One phase of a 225 A lighting panelboard runs up behind the breakers in an upright bar, 3,000 a year, inside a warm, closed cabinet. With y counted up from the middle breaker row, insulating supports hold it at y ±131 by 4.8 mm screws from the front, between ribs 25.8 apart; copper straps 5 thick are fixed to its front at y 50.8, −25.4 and −101.6 by M5 × 12 screws with 1.2 washers, driven from the front, and a tinned aluminium lug is bolted on by an M10 at y −200, with a heel 12.7 below the bolt that must find the bar's end to stop it turning. The lug must be exchangeable for a two-hole crimp lug of 30 pitch, an insulating plate crosses at y 142, and the next phase, 53 away between centres, must stay 19 clear in air and may carry a 17 kA peak.

The bar carries 225 A and must hold its place in a fault. It is sawn from 25 × 6 copper, drilled and tapped, then tinned, as it meets a tinned aluminium lug.

The full section runs at 225 / 150 = 1.5 A/mm², and beside an 11 mm lug hole at 225 / 84 = 2.7. At 53 between centres, 25 of width leaves 28 of air.

The fault pushes with 2e-7 × 17,000² / 0.053 = 1,090 N/m. Across the 25 width, between supports 262 apart, that is 1,090 × 0.262² / 8 = 9.4 N m, or 15 MPa.

The strap holes are tapped M5, so screws driven from the front need no nuts. The screws enter 12 − 1.2 − 5 = 5.8 and so end inside the 6 mm bar.

The lower end is 12.5 below the bolt, 0.2 short of the lug's heel. A second hole, 30 higher, takes the crimp lug. The top ends at 138, 4 below the insulating plate.

The model, in build123d:

```python
"""Bus bar C."""

from build123d import *

PITCH, ROWS, BUS_Y = 25.4, 9, 48  # 1 in bolt-on breakers
SUPPORT_Y = 131
BUS_W = 25
BUS_T = 6
BUS_TOP, LUG_Y = 138, -200  # from the middle row
BAR_END, BAR_HOLE, BAR_PITCH = 12.5, 11, 30  # end of a 25 bar to DIN 43673, which also takes a two-hole crimp lug
BUS_BOTTOM, BAR_HOLES = LUG_Y - BAR_END, [(0, LUG_Y), (0, LUG_Y + BAR_PITCH)]
CLEAR_M5 = 5.5
SIDES = (1, -1)


def row_y(space):
    return BUS_Y + ((ROWS - 1) / 2 - (space - 1) // 2) * PITCH


def patch(x0, x1, y0, y1, r=0):
    with BuildSketch() as shape:
        with Locations(((x0 + x1) / 2, (y0 + y1) / 2)):
            RectangleRounded(x1 - x0, y1 - y0, r) if r else Rectangle(x1 - x0, y1 - y0)
    return shape.sketch


def holes(points, d, z=0, depth=400):
    with Locations(*[(x, y, z) for x, y in points]):
        Cylinder(d / 2, depth, mode=Mode.SUBTRACT)


def phase_rows(phase):
    return [row_y(2 * row + 1) for row in range(phase, ROWS, 3)]


def bus_holes(phase):
    """The plain and the tapped M5 holes of a bar; the middle bar's straps are screwed from behind."""
    supports, straps = [(0, side * SUPPORT_Y) for side in SIDES], [(0, y - BUS_Y) for y in phase_rows(phase)]
    return (supports + straps, []) if phase == 1 else (supports, straps)


phase = 2

plain, tapped = bus_holes(phase)
with BuildPart() as bar:
    extrude(patch(-BUS_W / 2, BUS_W / 2, BUS_BOTTOM, BUS_TOP), amount=BUS_T)
    holes(plain, CLEAR_M5)
    if tapped:
        holes(tapped, 5)  # M5
    holes(BAR_HOLES, BAR_HOLE)

result = bar.part
```
